Eight track rollers steady a stone polisher's carriage against its beam, and each needs an axle that can be pushed towards the track and then stays put. The roller's inner ring has a 20 mm bore and is 25 mm wide; the axle lies in a slot 20.5 mm wide and 77 mm long in the carriage plate, centred on the roller, and two M8 jack screws, 30 mm to either side of the roller's middle, press on it from outside. A roller may carry 2.7 kN, spray reaches it, the axle must not turn, and the yearly number is 480.

Between the jack screws the axle is a beam 60 mm long. Even with 2.7 kN as a point load, bending is 1,350 x 30 = 40.5 N m, or 52 MPa in a 20 mm bar. The bearing's bore therefore sets the diameter, and C45 has ample strength.

The axle is turned 76 mm long, which leaves 0.5 mm at each end of the slot, and ground to 20.01 mm for a light press in the ring. Chrome protects it from the spray.

Two flats, milled 2 mm deep on the same side, start 22 mm from the middle and run out to the ends. They begin 9.5 mm clear of the ring. The jack screws land on them squarely, not on a curve, and so stop the axle from turning. Both ends have a 1 mm lead-in for pressing on the ring.

The model, in FreeCAD:

```python
"""Roller axle."""

import FreeCAD as App
import Part
from FreeCAD import Vector

BOTH = (-1, 1)
LEAD_IN = 1
BEARING_FIT = 0.01
ROLLER = (20, 52, 25)
AXLE_L = 76
AXLE_FLATS = 16
AXLE_FLAT_Z = 22


def block(xs, ys, zs):
    """A box between limits; a single number is a width about the middle."""
    (x0, x1), (y0, y1), (z0, z1) = [sorted(v) if isinstance(v, tuple) else (-v / 2, v / 2) for v in (xs, ys, zs)]
    return Part.makeBox(x1 - x0, y1 - y0, z1 - z0, Vector(x0, y0, z0))


def make_roller_axle():
    d = ROLLER[0] + BEARING_FIT
    axle = Part.makeCylinder(d / 2, AXLE_L, Vector(0, 0, -AXLE_L / 2))
    rims = [e for e in axle.Edges if isinstance(e.Curve, Part.Circle)]
    axle = axle.makeChamfer(LEAD_IN, rims)
    for s in BOTH:  # flats for the jack screws
        axle = axle.cut(block((AXLE_FLATS / 2, d), d, (s * AXLE_FLAT_Z, s * AXLE_L)))
    return axle.removeSplitter()


result = make_roller_axle()
Part.show(result)
```
